Design the upper body cover of a reception robot, made once a year, with little money for tools. Heights are from the floor, the rest from the upright middle axis. It sits just above a lower cover whose top, at 657 mm, is 616 mm wide, 385 mm deep to the front and 300 to the rear. Eight guides on that top, 10 mm high, stand about 1 mm inside this cover's foot. A round head, 498 mm across at its foot, turns above it; the foot is at 984 mm. The shoulder shafts' axes cross the sides at 864 mm, 20 mm ahead of the middle axis, rising 3° outward. The shafts' flanges end 10 mm inside the sides, and the arms' 64 mm hubs are bolted to them from outside. Round each are four M5 threads, 50 mm above the shaft and 50 to each side, and 87 below and 25 to each side. The front holds a 230 by 192 mm screen frame leaning back 19°, centred at 860 mm, and a 118 by 52 mm loudspeaker window, centred at 720 mm. The back needs two 22 mm switches, in 22.3 mm holes, and access to circuit boards, closed by a lid with six M4 screws in inserts 5 mm across. Visitors touch and bump it.

One large, smooth cover with hardly any tool money points to sheet forming: ABS drawn over a simple mould to a wall of 4 mm, then routed, drilled and painted. The skin is about 1.1 m² on a foot of 0.41 m², so the sheet, with its clamped margin, stretches to some 2.5 times its area. It must start about 10 mm thick; a 4 mm sheet would end near 1.6 mm. It thins most where it touches the mould last, as in the hollow between the cheeks, so the wall is measured there before painting.

The shape must lift off that mould, so every wall narrows upward: 3° at the sides, 5° at the back, 19° at the front, and 1.2° on the inner flanks of the two cheeks that arch over the shoulders.

The head needs 5 mm all round, so the top opening is 508 mm. That is wider than the flat top, and it cuts into the cheeks. In front only about 13 mm of top is left, mostly the 14 mm edge radius, so this rim is the weak spot. The top is at 998 mm, 14 above the head's foot, which hides the neck.

The shell's foot stops 2 mm above the lower cover. It is held by four M5 screws round each shoulder, beside a 70 mm hole for the arm's hub. The guides inside its foot back it against a push. A 310 by 180 mm opening at the back gives access to the boards.

The model, in FreeCAD:

```python
"""Chest shell."""

import math
import FreeCAD as App
import Part
from FreeCAD import Vector


def sin(angle):
    return math.sin(math.radians(angle))


def cos(angle):
    return math.cos(math.radians(angle))


def tan(angle):
    return math.tan(math.radians(angle))


SIDES = (1, -1)  # left, right
CLEAR = {3: 3.4, 4: 4.5, 5: 5.5, 6: 6.6, 8: 9, 10: 11}  # ISO 273 medium
HEIGHT, WALL = 1285, 4
WAIST_Z, WAIST_HALF, WAIST_FRONT = 654, 308, 385
WAIST_BACK, BACK_SLOPE = 300, 5
TAPER, CHEST_SLOPE = 3, 19
FLAT_HALF = 214
FACET = 20
CHEST_FOOT, CHEST_TOP, CHEST_HALF, CHEST_EDGE_R = 659, 998, 226, 14
CHEEK_X, CHEEK_TOP, CHEEK_KNEE, CHEEK_CROWN = 202, 1070, 890, 92  # the arches over the shoulders
CHEEK_KNEE_R, CHEEK_CROWN_R, CHEEK_EDGE_R, CHEEK_INNER_R = 280, 170, 22, 8
CHEEK_DRAFT, CHEEK_BLEND = 1.2, 6
CUTTER_R = 3  # corners of routed openings
SCREEN_OPENING, SCREEN_UP = (230, 192), 218  # up the chest's slope from the waist
UPPER_WINDOW, UPPER_WINDOW_UP = (118, 52), 70
UPPER_HATCH, UPPER_HATCH_UP = (310, 180), 135
HATCH_LAP = 22
PANEL_HOLE = 22.3  # IEC 60947-5-1
STOP_AT = (0, 290)
KEY_AT = (110, 290)
HEAD_R, DOME_FOOT, NECK_GAP = 248, 984, 5
HEAD_Z = HEIGHT - HEAD_R
DOME_DRAFT = 1  # below its equator the dome runs straight instead of tucking in
DOME_FOOT_R = HEAD_R / cos(DOME_DRAFT) + (HEAD_Z - DOME_FOOT) * tan(DOME_DRAFT)
SHOULDER_Y, SHOULDER_Z = -20, 864
SHOULDER_X = WAIST_HALF - (SHOULDER_Z - WAIST_Z) * tan(TAPER)
FLANGE_D = 64
HOUSING_SCREWS = [(-50, 50), (-50, -50), (87, 25), (87, -25)]
X, Y, Z = Vector(1, 0, 0), Vector(0, 1, 0), Vector(0, 0, 1)
CHEST_FRONT = App.Placement(Vector(0, -WAIST_FRONT, WAIST_Z), App.Rotation(X, 90 - CHEST_SLOPE))
CHEST_BACK = App.Placement(Vector(0, WAIST_BACK, WAIST_Z), App.Rotation(Z, 180) * App.Rotation(X, 90 - BACK_SLOPE))
ALONG_X = App.Placement(Vector(0, 0, 0), App.Rotation(Y, 90))


def body_side(side):
    """The shoulder axis where it leaves the chest, tilted with the body's taper."""
    return App.Placement(Vector(side * SHOULDER_X, SHOULDER_Y, SHOULDER_Z), App.Rotation(Y, -side * TAPER))


def gearbox(side):
    """z outward along the shoulder axis, x down. The right side is the left one turned round."""
    return body_side(side) * App.Placement(Vector(0, 0, 0), App.Rotation(Z, 90 - 90 * side)) * ALONG_X


def rod(d, z0, z1):
    return Part.makeCylinder(d / 2, abs(z1 - z0), Vector(0, 0, min(z0, z1)))


def holes(spots, d, z0, z1):
    return [rod(d, z0, z1).translated(Vector(x, y, 0)) for x, y in spots]


def opening(size, up=0):
    block = Part.makeBox(size[0], size[1], 2 * WALL + 1, Vector(-size[0] / 2, up - size[1] / 2, -2 * WALL))
    corners = [e for e in block.Edges if e.BoundBox.ZLength > WALL]
    return block.makeFillet(CUTTER_R + 0.5, corners)


def hatch_screws(size, up=0):
    return [(i * (size[0] + HATCH_LAP) / 2, up + j * size[1] / 2) for i in (1, -1) for j in (1, 0, -1)]


def chest_front_y(z):
    return (z - WAIST_Z) * tan(CHEST_SLOPE) - WAIST_FRONT


def chest_back_y(z):
    return WAIST_BACK - (z - WAIST_Z) * tan(BACK_SLOPE)


def outline(corners, x, grow):
    """A closed profile across x from (y, z, radius) corners, grown outward."""
    points = [Vector(x, y, z) for y, z, _ in corners]
    normals = []
    for a, b in zip(points, points[1:] + points[:1]):
        along = (b - a).normalize()
        normals.append(Vector(0, along.z, -along.y))
    bends = []
    for i, point in enumerate(points):
        before, after, radius = normals[i - 1], normals[i], corners[i][2]
        miter = (before + after) * (1 / (1 + before.dot(after)))
        if radius:
            centre = point - miter * radius
            middle = Vector(miter).normalize()
            bends.append([centre + n * (radius + grow) for n in (before, middle, after)])
        else:
            bends.append([point + miter * grow])
    edges = []
    for i, bend in enumerate(bends):
        edges.append(Part.LineSegment(bends[i - 1][-1], bend[0]).toShape())
        if len(bend) == 3:
            edges.append(Part.Arc(*bend).toShape())
    return Part.Wire(edges)


def keep_above(shape, point, normal):
    """The part of the shape on the normal's side of a plane."""
    size = 4000
    half = Part.makeBox(size, size, size, Vector(-size / 2, -size / 2, 0))
    half.Placement = App.Placement(point, App.Rotation(Z, normal))
    return shape.common(half)


def cheek_body(inset, low):
    """The left cheek: the bevel of the waist, carried up and arched over the shoulder."""
    start = CHEEK_X - 10
    arch = [
        (chest_front_y(low), low, 0),
        (chest_back_y(low), low, 0),
        (chest_back_y(CHEEK_KNEE + 30), CHEEK_KNEE + 30, CHEEK_CROWN_R),
        (SHOULDER_Y + CHEEK_CROWN, CHEEK_TOP, CHEEK_CROWN_R),
        (SHOULDER_Y - CHEEK_CROWN, CHEEK_TOP, CHEEK_CROWN_R),
        (chest_front_y(CHEEK_KNEE), CHEEK_KNEE, CHEEK_KNEE_R),
    ]
    profiles = [
        outline(arch, x, (FLAT_HALF - 3 - x) * tan(FACET) - inset / cos(FACET))
        for x in (start, WAIST_HALF + 20)
    ]
    cheek = Part.makeLoft(profiles, True, True)
    cheek = keep_above(cheek, Vector(WAIST_HALF - inset, 0, WAIST_Z), Vector(-cos(TAPER), 0, -sin(TAPER)))
    cheek = keep_above(cheek, Vector(CHEEK_X + inset, 0, WAIST_Z), Vector(cos(CHEEK_DRAFT), 0, -sin(CHEEK_DRAFT)))
    for end, radius in ((-1, CHEEK_EDGE_R), (0, CHEEK_INNER_R)):  # outer face, then inner
        flats = [f for f in cheek.Faces if isinstance(f.Surface, Part.Plane) and abs(f.normalAt(0, 0).x) > 0.99]
        face = sorted(flats, key=lambda f: f.CenterOfMass.x)[end]
        cheek = cheek.makeFillet(radius - inset, [e for e in face.Edges if e.CenterOfMass.z > low + 80])
    return cheek


def chest_body(inset, foot=CHEST_FOOT):
    """The chest filled solid, drawn in by inset."""
    low = foot - 100
    cheek = cheek_body(inset, low)
    section = [
        (chest_front_y(low), low, 0),
        (chest_back_y(low), low, 0),
        (chest_back_y(CHEST_TOP), CHEST_TOP, 0),
        (chest_front_y(CHEST_TOP), CHEST_TOP, 0),
    ]
    body = Part.Face(outline(section, -WAIST_HALF, -inset)).extrude(Vector(2 * WAIST_HALF, 0, 0))
    for side in SIDES:
        body = keep_above(
            body,
            Vector(side * (CHEST_HALF - inset), 0, WAIST_Z),
            Vector(-side * cos(CHEEK_DRAFT), 0, -sin(CHEEK_DRAFT)),
        )
    body = body.makeFillet(CHEST_EDGE_R - inset, [e for e in body.Edges if e.CenterOfMass.z > low + 80])
    body = body.fuse([cheek, cheek.mirror(Vector(0, 0, 0), X)]).removeSplitter()
    body = keep_above(body, Vector(0, 0, foot), Z)
    for side in SIDES:
        crease = Part.Vertex(
            side * (CHEEK_X + inset + (CHEST_TOP - WAIST_Z) * tan(CHEEK_DRAFT)), 0, CHEST_TOP - 2 * inset
        )
        edges = [e for e in body.Edges if not e.Degenerated]
        nearest = min(edges, key=lambda e: e.distToShape(crease)[0])
        body = body.makeFillet(CHEEK_BLEND + inset, [nearest])
    return body


def make_chest_shell():
    shell = chest_body(0).cut(chest_body(WALL, CHEST_FOOT - 10))
    shell = shell.cut(rod(2 * (DOME_FOOT_R + NECK_GAP), CHEST_TOP - 2 * WALL, HEIGHT))
    front = [opening(SCREEN_OPENING, SCREEN_UP), opening(UPPER_WINDOW, UPPER_WINDOW_UP)]
    back = [opening(UPPER_HATCH, UPPER_HATCH_UP)]  # service hatch
    back += holes(hatch_screws(UPPER_HATCH, UPPER_HATCH_UP), 5, 1, -2 * WALL)
    back += holes([STOP_AT, KEY_AT], PANEL_HOLE, 1, -2 * WALL)
    # for the arms' hubs and the shoulder screws
    shoulder = [rod(FLANGE_D + 6, 1, -2 * WALL)] + holes(HOUSING_SCREWS, CLEAR[5], 1, -2 * WALL)
    places = [(CHEST_FRONT, front), (CHEST_BACK, back)] + [(gearbox(side), shoulder) for side in SIDES]
    for place, tools in places:
        shell = shell.cut([tool.transformed(place.toMatrix()) for tool in tools])
    return shell


result = make_chest_shell()
Part.show(result)
```
